- Job: keep a robot's main wiring harness from chafing on the fixed steel tube through which it leaves the base.
- The harness is about 22 mm thick. It twists up to 170° each way and swings out sideways as it leaves the tube.
- Tube: 132 mm long, bore 39 mm, outside at least 45 mm, with 1 mm chamfers at the mouth. One piece goes in from each end.
- Datum is the tube's end face. A groove 40 mm in diameter runs from 11.8 to 18 mm inside it.
- A motor's flat side stands 30.5 mm from the tube's axis, beyond the end face.
- Fitted by hand, with no room for tools. Some grease is present.
- 3,000 a year.

The harness rubs and twists for years, so the surface should be slippery and have no edge. Acetal gives that, and is springy enough to snap into the groove. At 3,000 a year a mould pays.

The sleeve is 65.5 mm long, so two leave 1 mm between them in the tube. Its wall is 1.4 mm, with 0.55° of draft inside and out, which keeps the wall even. The bore narrows from 36 to 34.7 mm and clears the 22 mm harness.

A 39.7 mm bead starts 12 mm behind the shoulder, on two opposite tongues, 10 mm wide and 20 mm long. A U-shaped slot, 1.5 mm wide, frees each, with its free end at the bead's square back. In the 39 mm bore each tongue bends in by 0.35 mm, at less than 0.4% strain and a newton or two, so the liner goes in by hand. The bead then lies free in the 40 mm groove. A ramp on its leading side eases it in; its square back holds it.

A bead that is a closed ring couldn't be fitted by hand. Squeezing the 1.4 mm wall by 0.7 mm, or 1.8%, takes about 25 N per millimetre of girth, or 3 kN all round. Up the 12° ramp, with a friction of 0.1, that is a push of about 1 kN.

Slides in the mould form the slots. The slots' edges in the bore are scraped smooth afterwards, for the harness's sake.

Outside the tube the bore opens on a 20 mm radius, so the harness bends over a curve. The bell stops at a 55 mm rim, 3 mm short of the motor. There the curve has turned by only 53°, and a harness that swings out farther would rub on sharp corners. Both corners of the rim are therefore rounded by 0.8 mm.

The model, in FreeCAD:

```python
"""J1 liner."""

import math
import FreeCAD as App
import Part
from FreeCAD import Vector

LEAD_IN = 0.5
J1_TUBE_BORE = 39
LINER_D, LINER_BORE, LINER_LENGTH, LINER_DRAFT, LINER_SHOULDER = J1_TUBE_BORE - 0.2, 36, 65.5, 0.55, 43
LINER_BELL = (20, 16, 55)  # radius, height, diameter of its rim
LINER_BEAD = (39.7, 12, 17)
LINER_TONGUE = (10, 20, 1.5)  # two spring tongues carry the bead: width, length, width of the slot round each
LINER_ROUND = 0.8  # on both corners of the rim


def outline(corners):
    """A face in the XZ plane through corners (x, z) or (x, z, radius)."""
    spots, marks = [Vector(c[0], 0, c[1]) for c in corners], []
    for k, corner in enumerate(corners):
        here = spots[k]
        if len(corner) < 3 or not corner[2]:
            marks.append([here])
            continue
        back, ahead = (spots[k - 1] - here).normalize(), (spots[(k + 1) % len(spots)] - here).normalize()
        half = back.getAngle(ahead) / 2
        run, sag = corner[2] / math.tan(half), corner[2] / math.sin(half) - corner[2]
        marks.append([here + back * run, here + (back + ahead).normalize() * sag, here + ahead * run])
    edges = []
    for mark, following in zip(marks, marks[1:] + marks[:1]):
        if len(mark) == 3:
            edges.append(Part.Arc(*mark).toShape())
        if (following[0] - mark[-1]).Length > 1e-6:
            edges.append(Part.LineSegment(mark[-1], following[0]).toShape())
    return Part.Face(Part.Wire(edges))


def turn(profile):
    """A solid of revolution about Z through corners (diameter, z) or (diameter, z, radius)."""
    section = outline([(p[0] / 2, *p[1:]) for p in profile])
    return section.revolve(Vector(0, 0, 0), Vector(0, 0, 1), 360)


def liner_contours():
    """The outside, the bead and the inside of a liner, each upward from the end of its sleeve."""
    (bead, near, far), (radius, height, rim), taper = LINER_BEAD, LINER_BELL, 2 * math.tan(math.radians(LINER_DRAFT))
    end, behind, root = ((LINER_D - taper * depth, -depth) for depth in (LINER_LENGTH, far, 0))
    outside = [end, root, (LINER_SHOULDER - 0.4, 0), (LINER_SHOULDER, height / 2, 10), (rim, height - 1), (rim, height)]
    ramp = far - near - 2  # it starts as far again within the wall, and the slot trims the bead's back
    catch = [(2 * behind[0] - bead, -far - ramp), (bead, -near - 2), (bead, LINER_TONGUE[2] / 2 - near)]
    tail = LINER_BORE - taper * LINER_LENGTH
    return outside, catch, [(tail + 2 * LEAD_IN, -LINER_LENGTH), (tail, 1 - LINER_LENGTH), (LINER_BORE + taper * radius, radius, radius), (LINER_BORE + 3 * radius, radius)]


def tongue_slot():
    """The U-shaped slot that frees a tongue, whose end is the bead's back. Its edges in the bore are scraped smooth."""
    width, length, slot = LINER_TONGUE
    half, back = width / 2, -LINER_BEAD[1]
    side = [(half, back, 1), (half, back - length, 0.7), (half + slot, back - length, 0.7), (half + slot, back + slot, 1)]
    return outline(side + [(-x, *rest) for x, *rest in side[::-1]])


outside, catch, inside = liner_contours()
beads = turn([(0, catch[0][1]), *catch, (0, catch[-1][1])])
width = LINER_TONGUE[0] + LINER_TONGUE[2]
beads = beads.common(Part.makeBox(width, 2 * LINER_D, 2 * LINER_LENGTH, Vector(-width / 2, -LINER_D, -LINER_LENGTH)))  # leaves the bead on the tongues alone
part = turn([(0, -LINER_LENGTH), *outside, (0, outside[-1][1])]).fuse(beads).removeSplitter()
part = part.cut(turn([(0, -LINER_LENGTH), *inside, (0, inside[-1][1])])).removeSplitter()
rim_edges = [e for e in part.Edges if e.CenterOfMass.z > LINER_BELL[1] - 0.01]
part = part.makeFillet(LINER_ROUND, rim_edges)
slots = tongue_slot().translated(Vector(0, -LINER_D, 0)).extrude(Vector(0, 2 * LINER_D, 0))
result = part.cut(slots).removeSplitter()
Part.show(result)
```
